Around a mower's blade runs a round steel skirt that contains stones. At the rear it is interrupted, because a belt pan reaches out beyond it. Close the skirt around that pan.

All sizes are from the blade's axis.

- Skirt: inner radius 281 mm, outer 283 mm, 80 mm deep below the deck plate. Its ends stand 13.2° either side of the rear centreline, which puts their inner corners 64 mm from it.
- Belt pan: 120 mm wide, reaching 331 mm to the rear and 38 mm down.
- The deck plate above extends to 347 mm.
- Blade tips pass at 275 mm radius and 86 m/s.
- Wet grass and grit; 300 a year.

Three straight walls enclose the pan, so the part is a U folded from one strip: 2 mm S235 with two 90° bends. One piece leaves no corner seams where stones strike.

Inside, it clears the pan by 2 mm at the sides and rear. Outside it measures 128 mm across and reaches 335 mm, which leaves 12 mm of deck plate beyond it for the upper weld.

The side walls' outer faces lie 64 mm from the centreline and so meet the inner corners of the skirt's ends. Their front edges reach about 1 mm inside the skirt's inner radius, which still leaves 5 mm to the blade tips. The corner that forms outside takes the joining weld.

At 80 mm deep, the walls continue the skirt's lower edge without a step.

The part in CadQuery (millimetres):

```python
"""Skirt bay. Carries the skirt on round the belt pan."""

import math
import cadquery as cq

DECK_R = 283
SKIRT_T = 2
SKIRT_H = 80
GENERATOR_X = 285
GUARD_HALF = 60
GUARD_REAR = GENERATOR_X + 46
BAY_HALF, BAY_REAR = GUARD_HALF + 2 + SKIRT_T, GUARD_REAR + 2 + SKIRT_T
BAY_ANGLE = 2 * math.degrees(math.asin(BAY_HALF / (DECK_R - SKIRT_T)))
BEND_R = SKIRT_T  # inside radius


def cos(a):
    return math.cos(math.radians(a))


front = (DECK_R - SKIRT_T) * cos(BAY_ANGLE / 2) - 0.5
base = cq.Workplane("XY", origin=(front, 0, -SKIRT_H))

inside = (
    base.box(BAY_REAR - SKIRT_T - front, 2 * (BAY_HALF - SKIRT_T), SKIRT_H, centered=(False, True, False))
    .edges("|Z and >X")
    .fillet(BEND_R)
)
bay = (
    base.box(BAY_REAR - front, 2 * BAY_HALF, SKIRT_H, centered=(False, True, False))
    .edges("|Z and >X")
    .fillet(BEND_R + SKIRT_T)
    .cut(inside)
)

result = bay
```
